The deck is the top of a toy car that imitates a round robot vacuum. It carries the motor and the switch. Positions are from its middle, x rearward.

- Side plates: 2.5 mm thick, centred at y = ±22.25 mm. Their slots hold the deck from x = 13.5 to 28 and are 2.7 mm high. It slides in from the front.
- Motor: 20.4 mm wide, taped on top along the centre line, end face at x = 45, solder tags at x = 23.7, y = ±7.8.
- Switch: 17 × 11 mm body, 27 mm over its terminals, taped on top at x = 0.5, y = 29.6. It is pushed with 5 N.
- 1 mm leads pass through to the space below at four places, two by the motor and two by the switch.
- Fan blades turn behind x = 53. Overall width is limited to 100 mm.
- Make 10,000 a year.

A round, flat top with a few openings suits laser cutting, and 2.5 mm MDF fits the 2.7 mm slots. The disc is 90 mm across. Its rear rim then lies at x = 45, so the builder can set the motor's face flush with it and needs no gauge.

Two slots, 2.7 mm wide, run from x = 28 out through the rear rim. They are open to the rear because the deck comes in from the front, and they bottom on the side plates.

Four 2.5 mm holes take the 1 mm leads. Two lie at x = 18.5, y = ±6.5, just ahead of the motor, and two lie 9 mm each side of the switch's middle, under its terminals.

The 5 N push acts about 13 mm ahead of the side plates' slots. Even if only 30 mm of the board's width carries it, that is 5 × 13 / 31 mm³ = 2 MPa, so the board needs no rib. Four nibs stand 0.2 mm proud of the rim.

The part in FreeCAD (millimetres):

```python
"""Deck."""

import FreeCAD as App
import Part
from FreeCAD import Vector

BOARD = 2.5
PLAY = 0.2  # in slots and mortises, for the cut, the sheet's thickness and the glue
DECK_D = 90
DECK_TOP = 41
CHASSIS_W = 47
SIDE_Y = (CHASSIS_W - BOARD) / 2
LAP_X = 28  # where the slots of deck and side plate bottom on each other
WIRE_HOLE = 2.5
MOTOR_HOLE = (18.5, 6.5)
SWITCH_HOLE = 9  # each side of the switch's middle
NIB = (0.8, 0.2)  # stubs of the bridges that hold a kit's boards in their sheet; the laser cuts round them
DECK_NIBS = 4
TAPE = 1
SWITCH_AT = (0.5, 29.6, DECK_TOP + TAPE)

deck = Part.makeCylinder(DECK_D / 2, BOARD)
nib = Part.makeBox(2 * NIB[1], NIB[0], BOARD, Vector(DECK_D / 2 - NIB[1], -NIB[0] / 2, 0))
deck = deck.multiFuse([nib.rotated(Vector(0, 0, 0), Vector(0, 0, 1), i * 360 / DECK_NIBS)
                       for i in range(DECK_NIBS)]).removeSplitter()

slot_w = BOARD + PLAY
cuts = [Part.makeBox(DECK_D / 2, slot_w, BOARD, Vector(LAP_X, y - slot_w / 2, 0))
        for y in (-SIDE_Y, SIDE_Y)]  # halving slots
for x, y in [*[(MOTOR_HOLE[0], side * MOTOR_HOLE[1]) for side in (-1, 1)],
             *[(SWITCH_AT[0] + side * SWITCH_HOLE, SWITCH_AT[1]) for side in (-1, 1)]]:
    cuts.append(Part.makeCylinder(WIRE_HOLE / 2, BOARD, Vector(x, y, 0)))
deck = deck.cut(cuts)

result = deck
Part.show(result)
```
